This spring balances a hand tool by turning a rope drum. It works inside a closed round case that turns with the drum.

- Case: 135 mm inside diameter, 41.2 mm inside width, wall 1 mm. The outer end must hold on the edge of a slot in that wall.
- Arbor: 30 mm diameter. The inner end holds on a rounded nose of 3.18 mm radius, cut into the arbor.
- Rate: 0.37 N m a turn, to suit the drum's cone.
- Work: 5.7 turns a stroke, ending at up to 5.8 N m. The rope can then draw another 1.5 turns, and the coils must not go solid.
- A sensing pin reaches 4.2 mm in from the wall. Working coils stay off it; slack or broken coils must spread and press it.
- The spring may wear out, as the case is exchanged whole.
- Greased. One per balancer, 20,000 a year.

The case's width allows a 40 mm strip with 1.2 mm of side play. At 0.8 mm thick, the rate fixes the length: 2π × 206,000 × (40 × 0.8³ / 12) / 370 = 6 m.

Wound solid on the arbor, that length makes about 33 coils. Set for the heaviest tool it has 25.5; a stroke and the extra 1.5 turns bring it to 32.7, just short of solid. Wound coils draw in toward the arbor, off the pin.

Stress decides the material. At 5.8 N m the strip sees 6 × 5,800 / (40 × 0.8²) = 1,360 MPa on average, so I take hardened spring steel strip of about 1,900 MPa and accept a limited life.

Both ends are hooks, bent to 3.2 mm inside, four thicknesses: the inner through 100° round the arbor's nose, the outer back through 170° over the slot's edge. The ends are annealed before bending, and the coiled spring is stress relieved.

The model, in CadQuery:

```python
"""Spiral spring. Wound for 9 kg."""

import math
import cadquery as cq

CUP_R = 67.5
CUP_T = 1
ARBOR_D = 30
STRIP_W = 40
STRIP_T = 0.8
HOOK_BEND = 3.6
INNER_PITCH, OUTER_PITCH = 2, 1.2
FULL_COILS = 25.5
HALF_COILS = round(2 * FULL_COILS) - 1


def polar(angle, r):
    return (r * math.cos(math.radians(angle)), r * math.sin(math.radians(angle)))


FIRST_COIL_R, LAST_COIL_R = (ARBOR_D + STRIP_T) / 2, CUP_R + CUP_T / 2 - HOOK_BEND
COIL_RADII = [FIRST_COIL_R + k / 2 * (INNER_PITCH + (OUTER_PITCH - INNER_PITCH) * k / (2 * HALF_COILS)) for k in range(HALF_COILS)]
RUN_OUT_R = (LAST_COIL_R + FIRST_COIL_R) / 2 + sum(COIL_RADII[1::2]) - sum(COIL_RADII[::2])
STRIP_BENDS = [(HOOK_BEND, 100), *[(r, 180) for r in COIL_RADII], (RUN_OUT_R, 180), (HOOK_BEND, -170)]  # radius, angle
STRIP_TAIL = 2
STRIP_HEADING = 90 - STRIP_BENDS[0][1]
STRIP_START = (
    cq.Vector(FIRST_COIL_R - HOOK_BEND, 0)
    + cq.Vector(polar(-STRIP_BENDS[0][1], HOOK_BEND))
    - cq.Vector(polar(STRIP_HEADING, STRIP_TAIL))
)


def strip_side(bends, offset):
    """Points along one side of the strip, from its inner hook on; offset is to the left of the centre line."""
    heading = STRIP_HEADING
    position = STRIP_START + cq.Vector(polar(heading, STRIP_TAIL))
    points = [STRIP_START + cq.Vector(polar(heading + 90, offset)), position + cq.Vector(polar(heading + 90, offset))]
    for radius, angle in bends:
        turn = math.copysign(1, angle)
        side_r = radius - turn * offset
        center = position + cq.Vector(polar(heading + turn * 90, radius))
        points.append(center - cq.Vector(polar(heading + angle / 2 + turn * 90, side_r)))
        heading += angle
        points.append(center - cq.Vector(polar(heading + turn * 90, side_r)))
        position = center - cq.Vector(polar(heading + turn * 90, radius))
    points.append(points[-1] + cq.Vector(polar(heading, STRIP_TAIL)))
    return points


def draw_side(sketch, points):
    """Tail, bends and tail of one side."""
    sketch = sketch.lineTo(points[1].x, points[1].y)
    for middle, end in zip(points[2:-1:2], points[3:-1:2]):
        sketch = sketch.threePointArc(middle.toTuple()[:2], end.toTuple()[:2])
    return sketch.lineTo(points[-1].x, points[-1].y)


left_side = strip_side(STRIP_BENDS, STRIP_T / 2)
right_side = strip_side(STRIP_BENDS, -STRIP_T / 2)[::-1]

outline = cq.Workplane("XY", origin=(0, 0, -STRIP_W / 2)).moveTo(left_side[0].x, left_side[0].y)
outline = draw_side(outline, left_side).lineTo(right_side[0].x, right_side[0].y)
spring = draw_side(outline, right_side).close().extrude(STRIP_W)

result = spring
```
